One end of a side-shift cylinder on a forklift must be anchored to the tilting frame. Your part is that anchor.

Datum: the centre of the cylinder's eye. The cylinder lies along y and leaves toward +y; x is forward, z up. The eye is 50 across and 20 wide in x, with a spherical bearing for a 20 mm pin along x. The cylinder's body, 60 across, starts at y = 30. It pushes with up to 30.4 kN and pulls with up to 22.8 kN.

Two horizontal frame bars pass above and below. Each runs from x = -12 to 18. The lower one's top is at z = -53, the upper one's underside at z = 62, and both end at y = -50. A plate with the forks on it slides past at x = 33, and the pin goes in from that side. Behind, there is room to x = -45.

Greased from time to time, indoors. 300 a year.

The anchor fills the 115 mm between the bars and is welded to both, so it also ties them together. It is milled from an S355 block, 59 x 75 x 115, with a 22 mm slot for the 20 mm eye. The spare 2 mm lets the spherical bearing tilt a little.

The cheeks differ on purpose. In front, 15 mm puts the face at x = 26, which leaves 7 mm to the sliding plate for the pin's head. Behind there is more room, so that cheek is 22.

The slot's floor lies 28 behind the pin, 3 clear of the eye's 25 radius, with 22 mm of solid metal behind it.

The thinner cheek is nearer the eye's middle and takes 54 % of the load. Pulling, it shears on the 15 mm between pin hole and mouth: 12,400 / (2 x 15 x 15) = 28 MPa. Pushing, it bears 16.5 kN on 20 x 15 mm, 55 MPa.

CAD program (build123d, mm):

```python
"""Shift post. Welded between the two bars."""

from build123d import *

PAD_BAR = (185, 275)
HOOK_BAR = (390, 510)
SHIFT_AT = (1052, 328)
SHIFT_PIN_D = 20
CLEVIS_GAP, CLEVIS_CHEEKS, CLEVIS_NOSE, CLEVIS_DEEP, CLEVIS_BACK = 22, (15, 22), 25, 28, 50  # from the pin to a clevis's mouth, to its floor and to its back
UP = (0, 0, 1)
FORE = (1, 0, 0)
LEFT = (0, 1, 0)
CUT = Mode.SUBTRACT


def at(x, y, z, way=UP, across=None):
    """A place whose own z points along way."""
    return Location(Plane((x, y, z), x_dir=across or (LEFT if abs(way[0]) > 0.9 else FORE), z_dir=way))


def crosswise(x, z=0, y=0):
    """Stands a plate across the truck: its sketch is y and z, and it grows forward from x."""
    return at(x, y, z, FORE)


def outline(points, broken=fillet):
    """A sketch through corner points; a third number rounds that corner."""
    flat = [p[:2] for p in points]
    turning = sum(a[0] * b[1] - a[1] * b[0] for a, b in zip(flat, flat[1:] + flat[:1]))
    with BuildSketch() as sketch:
        Polygon(*(flat if turning > 0 else flat[::-1]), align=None)
        for size in sorted({p[2] for p in points if len(p) > 2}):
            broken([sketch.vertices().sort_by_distance(p[:2])[0] for p in points if p[2:] == (size,)], size)
    return sketch.sketch


def oblong(x0, x1, y0, y1, r=0):
    return outline([(x, y, r) if r else (x, y) for x, y in ((x0, y0), (x1, y0), (x1, y1), (x0, y1))])


def block(x0, x1, y0, y1, z0, z1, r=0, mode=Mode.ADD):
    extrude(Pos(0, 0, z0) * oblong(x0, x1, y0, y1, r), amount=z1 - z0, dir=UP, mode=mode)


def rounds(points, d, z0, z1, mode=Mode.ADD, on=Location()):
    add([on * Pos(x, y, z0) * Solid.make_cylinder(d / 2, z1 - z0) for x, y in points], mode=mode)


def boss(d, z0, z1, mode=Mode.ADD, on=Location()):
    rounds([(0, 0)], d, z0, z1, mode, on)


def clevis(rear, front, low, high):
    """Takes an eye of the side-shift cylinder between cheeks of these thicknesses. The pin lies along x, and the mouth opens toward +y."""
    half = CLEVIS_GAP / 2
    with BuildPart() as part:
        block(-half - rear, half + front, -CLEVIS_BACK, CLEVIS_NOSE, low, high)
        block(-half, half, -CLEVIS_DEEP, CLEVIS_NOSE, low, high, mode=CUT)
        boss(SHIFT_PIN_D, -half - rear, half + front, CUT, crosswise(0))
    return part.part


result = clevis(*CLEVIS_CHEEKS[::-1], PAD_BAR[1] - SHIFT_AT[1], HOOK_BAR[0] - SHIFT_AT[1])
```
